Our sonar hangs on a 40 mm square strut that is drawn up for the ramp. Design the block on deck where the strut's head lands. One a boat, twelve a year.

Zero is the strut's axis at the deck plate's top; x is across, y aft. Four M8 bolts come up through the plate at x ±40, y ±20. The head, 180 x 60 mm, lands at 35 mm height. Two 8 mm pins locate it, at (-58, -21) and (58, 21). Two M8 swing bolts hold it with 8 kN each: eyes 18 mm across and 9 mm thick, on 8 mm pins 45 mm long, at x ±79, height 24. They must fold outward.

An M16 x 1.5 index plunger with a 26 mm thread enters the strut from aft at 20 mm height. Drag puts 77 N m on the head. Brackish water.

One solid block keeps pins, bolts and plunger in fixed relation, so I mill it from 6061-T6 and anodise it, with the fits masked. It is 180 mm wide and 35 mm high.

The strut passes through a 48 mm square opening with 4 mm to spare on each side; the pins locate the head, not this opening. Their seats are 8 mm holes in the top.

Each swing bolt stands in a slot 9.5 mm wide that runs out through the block's end, so it can fold down. Its pin rests in both cheeks. The shorter bearing is 10 mm long: 4 kN / (8 x 10.25) = 49 MPa. Drag adds little: 77 N m over the head's 30 mm half-length is 2.6 kN, against 16 kN of clamping.

Aft the block reaches 46.5 mm, which takes the plunger's thread and stops its body 0.5 mm short of the strut. The deck bolts get M8 threads 18 mm deep from below.

The model, in FreeCAD:

```python
"""Strut dock. Stands on the sonar plate for good. The strut's head lands on it over two pins, and its plunger keeps the strut up."""

import FreeCAD as App
import Part
from FreeCAD import Vector

SIDES = (-1, 1)  # starboard, port
PITCH = {3: 0.5, 4: 0.7, 5: 0.8, 6: 1, 8: 1.25, 10: 1.5, 12: 1.75}  # metric coarse
STRUT_W = 40
HEAD_W = 180
HEAD_L = 60
HEAD_R = 6
DOCK_H, DOCK_THREAD, WAY_W, WAY_R = 35, 18, 48, 8
GUIDE_BOLT = (40, 20)
LOCATOR = (58, 21)
LOCATOR_D = 8
LOCATOR_IN = 14
SWING_X = 79
SWING_Z = 24
SWING_PIN = 8
EYE_D = 18
EYE_W = 9
EYE_PLAY = 0.5
PLUNGER_D = 16
PLUNGER_THREAD = 26
PLUNGER_Z = 20
PLUNGER_GAP = 0.5


def corners(x, y):
    return [(i * x, j * y) for j in SIDES for i in SIDES]


def post(d, z0, z1, spots):
    """Round bosses or holes along z, at spots (x, y)."""
    return [Part.makeCylinder(d / 2, z1 - z0, Vector(x, y, z0)) for x, y in spots]


def post_y(d, y0, y1, spots):
    """The same along y, at spots (x, z)."""
    return [Part.makeCylinder(d / 2, y1 - y0, Vector(x, y0, z), Vector(0, 1, 0)) for x, z in spots]


def rounded(w, l, r, h, at=(0, 0)):
    box = Part.makeBox(w, l, h, Vector(at[0] - w / 2, at[1] - l / 2, 0))
    return box.makeFillet(r, [e for e in box.Edges if e.BoundBox.ZLength > h / 2])


def tapped(d, deep, z, spots, way=-1):
    """Blind threads from the face at z: the tap drill goes three pitches deeper."""
    holes = []
    for size, length in ((d, deep), (d - PITCH[d], deep + 3 * PITCH[d])):
        holes += post(size, *sorted((z, z + way * length)), spots)
    return holes


GUIDE_BOLTS = corners(*GUIDE_BOLT)
LOCATORS = [(k * LOCATOR[0], k * LOCATOR[1]) for k in SIDES]
DOCK_AFT = STRUT_W / 2 + PLUNGER_GAP + PLUNGER_THREAD
FORK_W = EYE_W + EYE_PLAY
FORK_DROP = EYE_D / 2 + EYE_PLAY


def forks(start, z0, z1):
    """A slot for each swing bolt, from its round end at start out through the end of the block."""
    slots = []
    r = FORK_W / 2
    for k in SIDES:
        a = Vector(k * start, -r, z0)
        b = Vector(k * HEAD_W, -r, z0)
        c = Vector(k * HEAD_W, r, z0)
        d = Vector(k * start, r, z0)
        wire = Part.Wire([
            Part.LineSegment(a, b).toShape(),
            Part.LineSegment(b, c).toShape(),
            Part.LineSegment(c, d).toShape(),
            Part.Arc(d, Vector(k * (start - r), 0, z0), a).toShape(),
        ])
        slots.append(Part.Face(wire).extrude(Vector(0, 0, z1 - z0)))
    return slots


dock = rounded(HEAD_W, HEAD_L / 2 + DOCK_AFT, HEAD_R, DOCK_H, (0, (DOCK_AFT - HEAD_L / 2) / 2))
dock = dock.cut(rounded(WAY_W, WAY_W, WAY_R, DOCK_H))
dock = dock.cut(tapped(8, DOCK_THREAD, 0, GUIDE_BOLTS, 1))
dock = dock.cut(forks(SWING_X - FORK_DROP, SWING_Z - FORK_DROP, DOCK_H))
dock = dock.cut(post_y(SWING_PIN, -HEAD_L / 2, DOCK_AFT, [(k * SWING_X, SWING_Z) for k in SIDES]))
dock = dock.cut(post(LOCATOR_D, DOCK_H - LOCATOR_IN - 1, DOCK_H, LOCATORS))
dock = dock.cut(post(LOCATOR_D - 0.2, DOCK_H - LOCATOR_IN - 3, DOCK_H, LOCATORS))
dock = dock.cut(post_y(PLUNGER_D, 0, DOCK_AFT, [(0, PLUNGER_Z)]))  # M16 x 1.5

result = dock.removeSplitter()
Part.show(result)
```
